When a robotic mower drives onto its station, two of these pick up the charging current from two fixed prongs. Distances are forwards from the contact's bolt; heights are from the underside of the mower's plastic floor, on which it is mounted.

- An M4 bolt passes through the floor. A 3 mm peg, 2 mm long, stands down from the floor at 10 mm.
- The floor ends at 19 mm; ahead of it there is free air above and below.
- The prong's top stands 1.5 mm above the floor's underside. Docked, its end reaches back to 49 mm.
- The mower may arrive up to 3 mm too low.
- 3 A at 29.4 V; press with at least 3 N.
- Several thousand dockings, in rain and dust.
- 16,000 a year.

The prong has to lift the contact, so a plain leaf does the whole job: it is conductor, spring and guide at once. Phosphor bronze carries current, springs well and resists rain; nickel plating keeps the surface clean. It is pierced and cropped from strip and bent once.

The leaf is 14 mm wide and 0.6 mm thick, and lies flat under the floor. Its lower face is then 2.1 mm below the prong's top. With 30 mm free between floor edge and prong, that lift gives up to 3 × 110,000 × 0.252 × 2.1 / 30³ = 6.5 N, at about 230 MPa.

From 58 mm the last 14 mm turns up by 25 degrees. This ramp rises almost 6 mm, so the prong still slides under it 3 mm low; the stress can then reach 560 MPa, to be tested.

A 4.5 mm hole takes the bolt, and a 3.2 mm one fits over the peg and stops the leaf from turning.

The part in CadQuery (millimetres):

```python
"""Charging contact. A leaf that rides up onto the station's prong.

x runs forwards from the bolt, z up; z = 0 is the leaf's lower face, 0.6 mm below the floor's underside.
"""

import math
import cadquery as cq


def tan(degrees):
    return math.tan(math.radians(degrees))


def polar(radius, degrees):
    return radius * math.cos(math.radians(degrees)), radius * math.sin(math.radians(degrees))


CLEAR = 4.5
SMALL_CLEAR = 3.2
CONTACT_WIDTH, CONTACT, CONTACT_FLAT, CONTACT_RAMP, CONTACT_ANGLE, CONTACT_PEG, SPRING_BEND = 14, 0.6, 58, 14, 25, 10, 2

ramp_x, ramp_z = polar(CONTACT_RAMP, CONTACT_ANGLE)
thick_x, thick_z = polar(CONTACT, CONTACT_ANGLE + 90)
CONTACT_PATH = [(-7, 0), (CONTACT_FLAT, 0), (CONTACT_FLAT + ramp_x, ramp_z)]
upper_bend = CONTACT_FLAT - CONTACT * tan(CONTACT_ANGLE / 2)

contact = (
    cq.Workplane("XZ")
    .polyline(CONTACT_PATH + [
        (CONTACT_FLAT + ramp_x + thick_x, ramp_z + thick_z),
        (upper_bend, CONTACT),
        (-7, CONTACT),
    ])
    .close()
    .extrude(CONTACT_WIDTH / 2, both=True)
    .edges("|Y").edges(cq.selectors.NearestToPointSelector((CONTACT_FLAT, 0, 0)))
    .fillet(SPRING_BEND + CONTACT)
    .edges("|Y").edges(cq.selectors.NearestToPointSelector((upper_bend, 0, CONTACT)))
    .fillet(SPRING_BEND)
)

contact = contact.cut(cq.Workplane("XY").circle(CLEAR / 2).extrude(CONTACT))
contact = contact.cut(cq.Workplane("XY").center(CONTACT_PEG, 0).circle(SMALL_CLEAR / 2).extrude(CONTACT))

result = contact
```
